Riding on a breaker truck, this part slides 612 mm along a 16 mm square shaft and turns with it through 35 degrees, to swing a lever that meets the breaker's blocking part. It turns in a 30.3 mm hole in the truck's 8 mm plate and must travel with that plate in both directions; measured from the plate's rear face, the truck's screws stand out up to 27 mm, and the lever, 5 mm thick with a 30.2 mm hole, has to swing behind them. A closed breaker can put 3.3 N m on it, the screw's nut and cage lie 21 mm above its axis, the shaft is dusty and greased yearly, and the works needs 1,000 a year.

The hub must turn in the truck's plate, slide on a square shaft and hold a lever clear of the truck's screws. It is turned from S235, which can be welded to the lever.

The 30 mm nose runs in the plate. Behind it a 36 mm body, 28 mm long, bears on the plate and sets the lever 1 mm beyond the longest screw. Its 18 mm radius clears the nut by 3 mm. The lever sits on a 5 mm long, 30 mm spigot at the rear.

In front of the plate a groove takes a standard 30 mm circlip, so the hub follows the truck both ways with 0.6 mm of play. The metal there is still 2.8 mm thick over the square's corners.

The bore is broached 16.3 mm square, 0.3 mm over the shaft, so it slides despite some dust. A 17 mm round hole comes first to guide the broach. It only skims the middle of the flats, and the torque is taken near the corners.

CAD program (build123d, mm):

```python
"""Lever hub. Turns in the truck plate and slides along the square shaft."""

from build123d import *

PLATE = 5
CUT_PLAY = 0.3
SHAFT_W = 16
HUB_D, HUB_BODY, HUB_NOSE, HUB_L, HUB_PILOT = 30, 36, 13, 28, 17  # the lever swings behind the truck's nuts
CIRCLIP_GROOVE, CIRCLIP_SLOT, CIRCLIP_T, CIRCLIP_Z = 28.6, 1.6, 1.5, -10  # DIN 471 30 x 1.5
UP = (Align.CENTER, Align.CENTER, Align.MIN)


def barrel(d, start, end, mode=Mode.ADD):
    """A length of one diameter along z."""
    with Locations((0, 0, start)):
        Cylinder(d / 2, end - start, align=UP, mode=mode)


with BuildPart() as hub:
    barrel(HUB_D, -HUB_NOSE, CIRCLIP_Z + CIRCLIP_T - CIRCLIP_SLOT)
    barrel(CIRCLIP_GROOVE, -HUB_NOSE, 0)
    barrel(HUB_D, CIRCLIP_Z + CIRCLIP_T, HUB_L + PLATE)
    barrel(HUB_BODY, 0, HUB_L)
    Hole(HUB_PILOT / 2)
    Box(SHAFT_W + CUT_PLAY, SHAFT_W + CUT_PLAY, 4 * HUB_L, mode=Mode.SUBTRACT)

result = hub.part
```
